A small diaphragm pump in a hand-held pipette controller needs a crank that turns its motor's rotation, about 5,000 rpm, into a 1.6 mm rod stroke with little vibration. The motor's 2 mm steel shaft stands 8 mm out of its face; the rod's ball bearing, 5 x 8 x 2.5 mm with an inner ring 5.8 mm across and a mass of 0.34 g, runs with its middle 5 mm from that face, and beyond it the rod, which weighs about 0.3 g, leaves a swing radius of 7 mm round the shaft. The diaphragm pushes back with up to 4.4 N, the motor stalls at 8.5 mNm, and the yearly need is 10,000.

Half the stroke gives the throw: the bore lies 0.8 mm off the centre of a 5 mm journal. That leaves 2.5 - 0.8 - 0.99 = 0.71 mm of metal at the thin side.

I turn the piece from brass about the journal, then drill and ream the bore off centre in a jig. At 1.98 mm it is 0.02 mm tight on the shaft. The fit has to hold 8.5 mNm / 1 mm = 8.5 N at the shaft's surface if the motor stalls.

The throw would shake the pump, so a disc 12 mm across and 1.4 mm thick is milled back to a counterweight opposite the journal. It balances journal, bearing and rod. It swings at 6.2 mm, inside the 7 mm allowed. Aluminium would give the same disc only a third of the mass.

A shoulder 5.8 mm wide and 0.35 mm high touches only the bearing's inner ring and keeps the disc off the outer one.

The model, in OpenSCAD:

```openscad
// Eccentric. Journal, a shoulder for the inner ring, and a half disc that balances journal, bearing and rod.
// The origin is on the journal's axis, at its end next to the motor, 3.75 mm from the motor's face; z points to the motor.

$fn = 180;
eps = 0.01;

SHAFT_L = 8;
ROD_Y = -5;
JOURNAL_D = 5;
RACE_D = 5.8;
BEARING_W = 2.5;
THROW = 0.8;
CRANK_D = 12;
CRANK_FLAT = 1;
WEIGHT_T = 1.4;
CRANK_BORE = 1.98;
CRANK_L = SHAFT_L + ROD_Y + BEARING_W / 2;

journal = JOURNAL_D / 2;
shoulder = RACE_D / 2;
weight = WEIGHT_T - CRANK_L;

// A body of revolution about z through (radius, z) corners.
module turned(profile) {
    rotate_extrude() polygon(profile);
}

module half_disc() {
    difference() {
        circle(d = CRANK_D);
        translate([CRANK_FLAT, -CRANK_D / 2]) square(CRANK_D);
    }
}

module crank() {
    // the shoulder runs on into the half disc, so that the two overlap
    root = weight - WEIGHT_T / 2;

    difference() {
        union() {
            turned([[0, 0], [journal - 0.2, 0], [journal, -0.2], [journal, -BEARING_W],
                    [shoulder, -BEARING_W], [shoulder, root], [0, root]]);
            translate([0, 0, -CRANK_L])
                linear_extrude(WEIGHT_T) half_disc();
        }
        translate([CRANK_FLAT, -CRANK_D / 2, -CRANK_L - eps])
            cube([CRANK_D, CRANK_D, WEIGHT_T + eps]);
        translate([-THROW, 0, -CRANK_L - eps])
            cylinder(d = CRANK_BORE, h = CRANK_L + 2 * eps);
    }
}

crank();
```
